The fixed core of a drone's outrunner motor: it carries both bearings and the stator. Heights are from the mount's top face.

- The mount has a 22 mm centre hole and a 3 mm roof. Four M4 x 8 screws come up through it on a 32 mm circle.
- Between those screws it has four openings, one for leads and three for air, 22 to 23 mm from the centre.
- Two shielded 688-ZZ bearings (8 x 16 x 5 mm): the lower one's underside is at -2 mm, the upper one's top at 27 mm. A 0.9 mm wave washer sits under the upper one, which must slide.
- Stator: 22.05 mm bore, glued on, from 11 to 26 mm high, with windings 3.5 mm below it.
- The spinning magnet ring, 66.6 mm inside and 69 mm outside, starts at 7 mm.
- The rotor pulls up with 55 N on the lower bearing; torque reaches 1.4 N m.
- Damp, dusty air. 1,800 a year.

Everything that must run true here is round and shares one axis, so the base is turned from 6061, which also carries the stator's heat into the mount. It is anodised with the fits masked.

A 22 mm tube holds the stator outside and the bearings inside, with 3 mm of wall at the seats. The lower seat is 15.99 mm for a press fit and opens downward, so the 55 N pull pushes the bearing against its shoulder. The upper seat is 16.01 mm and 5.9 mm deep, for a sliding bearing on its washer.

A 26 mm step stops the stator at 11 mm. The flange is 6 mm thick, which leaves 1.5 mm under the windings, 1 mm under the magnet ring and 5 mm of engaged M4 thread. A 21.94 mm spigot centres the base in the mount. Four 10 mm holes, 23 mm out, match the mount's openings: one passes the leads, the others let air up to the windings.

The model, in FreeCAD:

```python
"""Motor base."""

import math
import FreeCAD as App
import Part
from FreeCAD import Vector

LEAD_HOLE = 10
LEAD_R = 23
MOTOR_PCD = 32
MOTOR_PILOT = 22
BASE_H = 6
BASE_VENTS = 4
BEARING_D = 16
BEARING_W = 5
BEARING_Z = (-2, 22)
BEARING_TOP = BEARING_Z[1] + BEARING_W
STATOR_Z = 11
STATOR_BORE = 22
BASE_OUTSIDE = [(STATOR_BORE / 2 - 0.5, BEARING_TOP), (STATOR_BORE / 2, BEARING_TOP - 0.5), (STATOR_BORE / 2, STATOR_Z), (13, STATOR_Z), (13, BASE_H), (33.5, BASE_H)]
BASE_UNDERSIDE = [(MOTOR_PILOT / 2 - 0.4, BEARING_Z[0]), (MOTOR_PILOT / 2 - 0.03, BEARING_Z[0] + 0.4), (MOTOR_PILOT / 2 - 0.03, 0), (30, 0), (33.5, BASE_H - 1)]
BASE_WAY, BEARING_PRESS, BEARING_SLIDE = 13, 0.01, 0.01  # the lower bearing is pressed in and takes the thrust; the upper one slides on a wave washer
PRELOAD_H = 0.9


def polar(radius, angle):
    return radius * math.cos(math.radians(angle)), radius * math.sin(math.radians(angle))


def circle_of(pcd, count, first=0):
    return [polar(pcd / 2, first + 360 * k / count) for k in range(count)]


def half_section(points):
    corners = [Vector(x, 0, z) for x, z in points]
    return Part.Face(Part.makePolygon(corners + corners[:1]))


def hole(x, y, radius):
    return Part.makeCylinder(radius, BEARING_TOP - BEARING_Z[0], Vector(x, y, BEARING_Z[0]))


MOTOR_SCREWS = circle_of(MOTOR_PCD, 4, 45)
BASE_SEATS = [[(d / 2 + 0.3, face), (d / 2, face + way * 0.3), (d / 2, face + way * depth), (BASE_WAY / 2, face + way * depth)]
              for d, face, way, depth in ((BEARING_D + BEARING_SLIDE, BEARING_TOP, -1, BEARING_W + PRELOAD_H), (BEARING_D - BEARING_PRESS, BEARING_Z[0], 1, BEARING_W))]
BASE_HOLES = circle_of(2 * LEAD_R, BASE_VENTS, 180)

section = half_section([*BASE_OUTSIDE, *BASE_UNDERSIDE[::-1], *BASE_SEATS[1], *BASE_SEATS[0][::-1]])
base = section.revolve(Vector(0, 0, 0), Vector(0, 0, 1), 360)
holes = [hole(x, y, 4 / 2) for x, y in MOTOR_SCREWS]
holes += [hole(x, y, LEAD_HOLE / 2) for x, y in BASE_HOLES]  # one takes the phase leads, the others let in air from the mount's vents
base = base.cut(holes)

result = base
Part.show(result)
```
